We need the first gear of a solar toy's drive, 100,000 a year. It sits on a small motor and turns a crown gear at a reduction of about 3:1.

Datum: the motor's front face and shaft axis.
- Shaft: 0.8 mm diameter, 4.0 mm long. A nose of 2.2 mm diameter stands 0.5 mm proud of the face.
- Crown gear: 25 face teeth, module 0.5, 20°. Its axis crosses the shaft's at a right angle, 9.7 mm ahead of the face.
- The crown's teeth lie 2.75 to 3.75 mm ahead of the face. Their tips are 1.7 mm to the side of the shaft axis and their roots 3.0 mm.
- Nothing may reach more than 6.2 mm ahead of the face.

It runs dry at up to 9,000 rpm with 0.05 mN·m. A child pushes it on by hand, and it must always end at the same depth.

Eight teeth against 25 give 3.125:1. The pitch radius is 2 mm, so the crown's tips reach 0.3 mm inside the pitch circle. Shifting the teeth outward by 0.2 module thickens their roots. The tips, at 2.6 mm radius, still clear the crown's roots by 0.4 mm.

At 9,000 rpm the teeth meet at a pitch speed of π × 4 × 150 = 1,900 mm/s without grease, so I mould the pinion in acetal.

Depth is set by a blind bore. The shaft bottoms after 2.3 mm, which puts the pinion 1.7 to 4.7 mm ahead of the motor face. Its teeth start at 2.4 mm and cover the whole crown face. Three flats in the bore are 0.09 mm tight on the shaft, and the hub springs between them instead of splitting. A wide cone at the mouth guides the thin shaft in. The short 3.2 mm hub supports that mouth.

The model, in FreeCAD:

```python
"""Motor pinion. z = 0 is the hub's mouth, 1.7 mm ahead of the motor's front face; z runs along the shaft, away from the motor."""

import math
import FreeCAD as App
import Part
from FreeCAD import Vector

CRUSH = 0.09
FINE = 0.5
MOTOR_TEETH = 8
FINE_SHIFT = 0.2
MOTOR_SHAFT = 0.8
MOTOR_PINION_L, MOTOR_PINION_SEAT, MOTOR_PINION_HUB = 3, 2.3, (3.2, 0.7)  # the shaft bottoms in a blind bore


def polar(radius, angle, z=0):
    return Vector(radius * math.cos(math.radians(angle)), radius * math.sin(math.radians(angle)), z)


def gear(teeth, module, z=0, shift=0, thinner=0.1, addendum=1, dedendum=1.25):
    """Outline of a 20 degree involute gear at height z, with a tooth on +x; thinner is the tooth's share of the backlash."""
    pitch, pressure = module * teeth / 2, math.radians(20)
    base, tip, root = pitch * math.cos(pressure), pitch + module * (addendum + shift), pitch - module * (dedendum - shift)
    foot = max(base, root)

    def half(r):
        roll = math.acos(base / max(r, base))
        return math.degrees((math.pi / 2 + 2 * shift * math.tan(pressure) - thinner / module) / teeth + math.tan(pressure) - pressure - math.tan(roll) + roll)

    flank = [foot, (foot + tip) / 2, tip]
    edges, step = [], 360 / teeth
    for a in (k * step for k in range(teeth)):
        rising = [polar(r, a - half(r), z) for r in flank]
        falling = [polar(r, a + half(r), z) for r in flank[::-1]]
        gap = [polar(root, a + half(root), z), polar(root, a + step - half(root), z)]
        edges += [Part.Arc(*rising).toShape(), Part.makeLine(rising[-1], falling[0]), Part.Arc(*falling).toShape()]
        if foot > root:
            edges.append(Part.makeLine(falling[-1], gap[0]))
        edges.append(Part.makeLine(*gap))
        if foot > root:
            edges.append(Part.makeLine(gap[1], polar(foot, a + step - half(foot), z)))
    return Part.Face(Part.Wire(edges))


def triangle(flat, angle, length):
    """A three-sided prism on z = 0, with its flats at the given distance from the axis and a corner at the angle."""
    corners = [polar(2 * flat, angle + k * 120) for k in range(3)]
    return Part.Face(Part.makePolygon([*corners, corners[0]])).extrude(Vector(0, 0, length))


def grip_hole(d, depth, crush=CRUSH):
    # A six-sided hole from its mouth at z = 0: three flats grip a steel shaft of the diameter d, and the hub springs between them
    hole = triangle((d - crush) / 2, 0, depth).common(triangle(d / 2 + 0.05, 60, depth))
    r, lead = (d - 0.2) / 2, 0.35
    return [hole, Part.makeCone(r + lead, r, lead)]


hub_d, hub_l = MOTOR_PINION_HUB
pinion = Part.makeCylinder(hub_d / 2, hub_l)
teeth = gear(MOTOR_TEETH, FINE, hub_l, FINE_SHIFT, 0.04, dedendum=1.5).extrude(Vector(0, 0, MOTOR_PINION_L - hub_l))
pinion = pinion.fuse(teeth).removeSplitter()
for tool in grip_hole(MOTOR_SHAFT, MOTOR_PINION_SEAT):
    pinion = pinion.cut(tool)

result = pinion.removeSplitter()
Part.show(result)
```
